- Holds a range sensor that looks for holes ahead of a wheel on an outdoor robot. One at each corner, 400 a year.
- Datums: the ground, the robot's mid-length, and the outer face of its upright side wall (2.5 mm aluminium 5052, welded and painted).
- Sensor: M18 × 1 body 26 mm long, head 24 mm across and 4 mm thick, nut 24 mm across flats and 4 mm thick; 33 g in all. Its head faces the ground.
- The sensor sits about 345 mm up and 369 mm from mid-length.
- Its beam must meet the ground about 537 mm from mid-length, in the tyre's track, whose middle is 87 mm out from the wall.
- A plastic skirt leaves 50 mm beside the wall; a flange closes the space 393 mm up.
- Rain, grit and the shaking of a robot without springs.

The beam has to lean two ways: ahead by atan(168/345) = 26°, and outward by about 10° if the sensor sits 24 mm from the wall.

I put only the outward lean into the part. It is an angle of 2 mm 5052 sheet, laser-cut and bent to 80° inside, so that the leg rises 10° and its underside faces slightly outward. The 26° comes from turning the bracket on the wall before welding. The part is symmetrical, so one shape serves all four corners.

The 18.3 mm hole is 23 mm along the leg, which keeps the nut clear of the foot. A width of 32 mm and a leg of 39 mm leave nearly 7 mm of metal at the hole's sides and end. The 26 mm foot lies flat on the wall for its weld. 5052 welds readily to a wall of the same alloy.

CAD program (build123d, mm):

```python
"""Drop bracket."""

from collections import namedtuple
from functools import cache
from math import cos, radians, sin
from build123d import *

DROP_OUT = 10
DROP_BRACKET = (32, 26, 39, 2)
DROP_HOLE = 23
PITCH = {2: 0.4, 3: 0.5, 4: 0.7, 5: 0.8, 6: 1, 8: 1.25}
FLIP = Rot(180, 0, 0)
Drilled = namedtuple("Drilled", "place d depth tap through sink ream", defaults=(False, True, 0, False))  # runs along -z of its place


def plain(places, d, depth, **more):
    return [Drilled(p, d, depth, **more) for p in places]


def drill(holes):
    """Cuts the holes from the part being built: threads at their major diameter, blind ones with the core three pitches deeper."""
    cutters = []
    for h in holes:
        bits = [(h.d / 2, h.d / 2, h.depth)]
        if h.tap and not h.through:
            bits.append(((h.d - PITCH[h.d]) / 2,) * 2 + (h.depth + 3 * PITCH[h.d],))
        if h.sink:
            bits.append((h.sink / 2, h.d / 2, (h.sink - h.d) / 2))
        down = Plane(h.place * FLIP)
        cutters += [Solid.make_cylinder(a, deep, down) if a == b else Solid.make_cone(a, b, deep, down) for a, b, deep in bits]
    add(cutters, mode=Mode.SUBTRACT)


Bent = namedtuple("Bent", "path t r")  # a sheet's centre line in YZ, its thickness and inside radius


def bent(sheet):
    """The section of a bent sheet."""
    points = [Vector(p) for p in sheet.path]
    ways = [(b - a).normalized() for a, b in zip(points, points[1:])]
    faces, inner, outer = {1: [], -1: []}, [], []
    for p, a, b in zip(points, ways[:1] + ways, ways + ways[-1:]):
        left, turn = Vector(-a.Y - b.Y, a.X + b.X) / (1 + a.dot(b)) * sheet.t / 2, a.cross(b).Z
        for side in faces:
            faces[side].append(p + left * side)
            if abs(turn) > 1e-6:
                (inner if turn * side > 0 else outer).append(p + left * side)
    with BuildSketch(Plane.YZ, mode=Mode.PRIVATE) as sketch:
        Polygon(*faces[-1], *faces[1][::-1], align=None)
        for heels, radius in ((inner, sheet.r), (outer, sheet.r + sheet.t)):
            fillet([v for v in sketch.vertices() if any((Vector(v) - c).length < 1e-4 for c in heels)], radius)
    return sketch.sketch


BRACKET_W, BRACKET_FOOT, BRACKET_LEG, BRACKET_T = DROP_BRACKET
BRACKET = Bent([(BRACKET_T / 2, BRACKET_FOOT), (BRACKET_T / 2, 0), (BRACKET_T / 2 + BRACKET_LEG * cos(radians(DROP_OUT)), BRACKET_LEG * sin(radians(DROP_OUT)))], BRACKET_T, 2)
BRACKET_SEAT = Pos(0, BRACKET_T / 2, 0) * Rot(DROP_OUT, 0, 0) * Pos(0, DROP_HOLE, -BRACKET_T / 2) * FLIP


@cache
def make_drop_bracket():
    """Welded on at each corner, behind the skirt: its sensor looks at the middle of the tyre's track, 320 beyond the axle; the robot stops within 240.
    Drawn before its turn of 26 degrees: y runs out from the wall's face and z up. The origin, at the bend, goes 342 above the ground and 370 from mid-length; the foot's top then leans toward mid-length."""
    with BuildPart() as bracket:
        extrude(bent(BRACKET), BRACKET_W / 2, both=True)
        drill(plain([BRACKET_SEAT], 18.3, BRACKET_T))
    return bracket.part


result = make_drop_bracket()
```
